- End shoe of a sacrificial slider that stops a robot's slewing. One shoe sits on each end of a soft steel tube, Ø40 outside and Ø32 inside.
- Datum: the tube's axis, level.
- A steel dog, 20 mm high and centred on the axis, or an end wall meets the shoe's outer face: 41 kN in service, 196 kN once in a crash.
- The shoe may add 8 mm to the tube's length at each end.
- It slides in a groove 30 mm wide and 5 mm deep, whose floor lies 27 mm below the axis. The groove's ends have 6.2 mm corner radii.
- A fixed Ø6 rod runs parallel to the tube, 29 mm above its axis, and keeps the slider in.
- A reducer's case turns beside the slider. From 10 mm above the axis upward, its rim comes within 23 mm of the axis.
- A soft Ø10 plug in the end wall touches the shoe 6 mm beside and 8 mm above the axis.
- Indoors, with dust and oil mist. 4,000 a year.

The tube should fold, and the shoe should not. In a crash the tube's end presses 196 kN on 452 mm², or 434 MPa. It also bends the shoe over the dog's edges: above the dog stands 31% of the tube's end, which presses with 61 kN, 5.2 mm from the edge. On a section of 42 x 8 mm that makes about 715 MPa, without the spigot's help. So the shoe is tempered 42CrMo4, which yields at 750 MPa or more in plate of up to 20 mm.

It is laser-cut from plate and milled from both sides to 8 mm. A spigot Ø31.8 and 4 mm long centres it in the tube, and retaining compound holds it there.

The body is 44 mm wide, to cover the tube's end. It tapers upward, and passes the reducer's rim 2 mm away. Below, it narrows to a 29.4 mm tongue with 0.3 mm of play at each side of the groove. The tongue's outer face is set back 4.5 mm, because a full-depth tongue would jam in the groove's round corners before the shoe met the wall. Above, a 6.6 mm hole runs freely on the rod. The part is blackened.

The part in build123d (millimetres):

```python
"""Stop slider. One of the two shoes; z = 0 is the face that the dog or the wall meets. The tube's level axis is z, and y points up."""

import math
from collections import namedtuple
from build123d import *

X, Y, Z = Vector(1, 0, 0), Vector(0, 1, 0), Vector(0, 0, 1)
HOME = Location()
CLEAR = {3: 3.4, 4: 4.5, 5: 5.5, 6: 6.6, 8: 9, 10: 11, 12: 13.5, 16: 17.5, 20: 22, 24: 26}


def seat(at, z, x=None):
    """A place at a point, with its z and x along two directions."""
    z = Vector(z).normalized()
    x = Vector(x) if x is not None else X if abs(z.X) < 0.9 else Y
    return Location(Plane(Vector(at), x_dir=x - z * x.dot(z), z_dir=z))


def up(place, z):
    return place * Pos(0, 0, z)


SIDE = seat((0, 0, 0), -Y)  # for the sections of round pieces: the sketch's x runs along X, its y along Z


def corners(points):
    """Lines (a, b) and arcs (a, middle, b) round a polygon whose corners are (x, y) or (x, y, radius)."""
    spots, bends = [Vector(*p[:2]) for p in points], []
    for k, p in enumerate(spots):
        radius = points[k][2] if len(points[k]) > 2 else 0
        a, b = (spots[k - 1] - p).normalized(), (spots[(k + 1) % len(spots)] - p).normalized()
        half = math.radians(a.get_angle(b)) / 2
        run = radius / math.tan(half)
        bends.append((p + a * run, p + (a + b).normalized() * (radius / math.sin(half) - radius), p + b * run) if radius else (p,))
    return linked(bends)


def linked(bends):
    path = []
    for bend, following in zip(bends, bends[1:] + bends[:1]):
        path += [bend] * (len(bend) == 3) + [(bend[-1], following[0])] * ((bend[-1] - following[0]).length > 1e-6)
    return path


def wire(path):
    return Wire([Edge.make_line(*s) if len(s) == 2 else Edge.make_three_point_arc(*s) for s in path])


def sketch(path, place=HOME):
    return Face(wire(path)).moved(place)


def oblong(x0, x1, y0, y1, radius=0):
    return corners([(x0, y0, radius), (x1, y0, radius), (x1, y1, radius), (x0, y1, radius)])


def half_section(profile):
    """The section of a round piece from points (diameter, z) or (diameter, z, radius)."""
    return sketch(corners([(p[0] / 2, *p[1:]) for p in profile]), SIDE)


def turned(profile, place=HOME):
    return Solid.revolve(half_section(profile), 360, Axis.Z).moved(place)


def rod(d, z0, z1, place=HOME):
    return Solid.make_cylinder(d / 2, z1 - z0).moved(up(place, z0))


def prism(path, z0, z1, place=HOME):
    return Solid.extrude(sketch(path), (0, 0, z1 - z0)).moved(up(place, z0))


Hole = namedtuple("Hole", "place d depth kind pitch through")


def drilled(places, d, depth, through=True):
    return [Hole(p, d, depth, "drill", 0, through) for p in places]


def drill_size(hole):
    """Diameter and full depth of the drilled hole."""
    if hole.kind == "tap":
        return round(hole.d - hole.pitch + 0.01, 1), hole.depth + (0 if hole.through else 4.5 * hole.pitch)
    if hole.kind == "ream":
        return hole.d - (0.2 if hole.d < 13 else 0.5), hole.depth + (0.5 if hole.d < 13 and not hole.through else 0)
    return hole.d, hole.depth


def hole_shapes(holes):
    shapes = []
    for hole in holes:
        core, deep = drill_size(hole)
        end = [(0, hole.depth)] if hole.through else [(core, z) for z in sorted({hole.depth, deep}) if hole.kind != "drill"] + [(0, deep + 0.3 * core)]
        shapes.append(turned([(0, 0.2), (hole.d, 0.2), (hole.d, -hole.depth), *((d, -z) for d, z in end)], hole.place))
    return shapes


def cut(*shapes):
    add(list(shapes), mode=Mode.SUBTRACT, clean=False)


CRUSH_BORE = 32
SHOE_T = 8
TRAY_T = 41
TRAY_H = 104
GROOVE_W = 30
CRUSH_Z = 68
GUIDE_Z = 97
GUIDE_D = 6
SHOE_SIDE = [(GROOVE_W / 2 - 0.3, TRAY_T + 0.1 - CRUSH_Z, 1), (GROOVE_W / 2 - 0.3, -19, 6.5), (22, -10, 4), (22, 8, 4), (8, TRAY_H - CRUSH_Z, 4)]
SHOE, SHOE_SPIGOT = corners(SHOE_SIDE + [(-x, y, r) for x, y, r in SHOE_SIDE[::-1]]), 4
SHOE_RELIEF, RELIEF_T = oblong(-24, 24, -40, -21, 6.5), 4.5  # sets the tongue back from the groove's round corners
SHOE_HOLES = drilled([Pos(0, GUIDE_Z - CRUSH_Z, SHOE_T)], CLEAR[GUIDE_D], SHOE_T)

with BuildPart() as part:
    extrude(sketch(SHOE), SHOE_T, dir=Z)
    add(rod(CRUSH_BORE - 0.2, SHOE_T, SHOE_T + SHOE_SPIGOT))
    cut(prism(SHOE_RELIEF, -1, RELIEF_T), *hole_shapes(SHOE_HOLES))

result = part.part
```
